Twelve of these on each spraying drone, 3,600 a year, hold the spray hose under the arms. The arm is a plain round tube of 35 mm. The hose is 8 mm outside, runs parallel to the arm, and its axis lies 31 mm below the arm's.

The clip goes onto the tube from its end during assembly, and must then stay put by itself, without marking the tube or needing a hole in it. The hose has to press in and pull out by hand, from below, because it is replaced more often than the arm. It carries only the hose's weight and the shaking of flight. Expect sun, pesticide and daily rinsing.

A soft ring that is stretched onto the tube needs neither screw nor hole. TPU suits it, being elastic and tough, and 3,600 a year pays for a small injection mould. It must be a polyether grade, black and UV-stabilised: polyester grades slowly break down in water, and sun embrittles unprotected ones.

The ring's bore is 34 mm, so the 35 mm tube stretches it by about 3 %, and that grip keeps it in place. Its wall is 2.5 mm and its width 10 mm.

A 3 mm web drops from the ring to an open eye, 8 mm inside, with jaws 3 mm thick. The jaws leave a gap of 5.5 mm: the hose has to spread them to pass, and can't fall out. Below the gap they flare by 35° a side, which guides the hose in with one push.

The outside tapers by 1° from the middle toward both faces, so the mould parts at mid-width. The bore and eye are straight, which soft material lets us strip off the core.

CAD program (CadQuery, mm):

```python
"""Hose clip. A soft ring that is stretched onto the arm, with an open eye for the hose below it."""

import math
import cadquery as cq

TUBE_D = 35
CLIP_W = 10
CLIP_WALL = 2
CLIP_DROP = 31
HOSE_D = 8
SOFT_BORE = 34
CLIP_JAW, CLIP_MOUTH, CLIP_THROAT, CLIP_FLARE = 3, 5.5, 3.5, 35  # the jaws' wall, their gap, its depth under the hose's axis, and the lead-in's half angle


def outline(wp, inset):
    """The ring, the neck and the eye as one closed wire, drawn in by inset."""
    ring = TUBE_D / 2 + CLIP_WALL - inset
    eye = HOSE_D / 2 + CLIP_JAW - inset
    neck = 3 / 2 - inset
    ring_y = -math.sqrt(ring**2 - neck**2)
    eye_y = -CLIP_DROP + math.sqrt(eye**2 - neck**2)
    return (
        wp.moveTo(-neck, ring_y)
        .threePointArc((0, ring), (neck, ring_y))
        .lineTo(neck, eye_y)
        .threePointArc((0, -CLIP_DROP - eye), (-neck, eye_y))
        .close()
    )


# each half narrows by 1 degree towards its end face
half = outline(cq.Workplane("YZ"), 0).workplane(offset=CLIP_W / 2)
half = outline(half, CLIP_W / 2 * math.tan(math.radians(1))).loft()
clip = half.union(half.mirror("YZ"))

clip = clip.cut(cq.Workplane("YZ").circle(SOFT_BORE / 2).extrude(CLIP_W, both=True))

clip = clip.cut(
    cq.Workplane("YZ").center(0, -CLIP_DROP).circle(HOSE_D / 2).extrude(CLIP_W, both=True)
)

flare = CLIP_MOUTH / 2 + HOSE_D * math.tan(math.radians(CLIP_FLARE))
clip = clip.cut(
    cq.Workplane("YZ")
    .center(0, -CLIP_DROP)
    .polyline(
        [
            (-CLIP_MOUTH / 2, 0),
            (-CLIP_MOUTH / 2, -CLIP_THROAT),
            (-flare, -CLIP_THROAT - HOSE_D),
            (flare, -CLIP_THROAT - HOSE_D),
            (CLIP_MOUTH / 2, -CLIP_THROAT),
            (CLIP_MOUTH / 2, 0),
        ]
    )
    .close()
    .extrude(CLIP_W, both=True)
)

result = clip
```
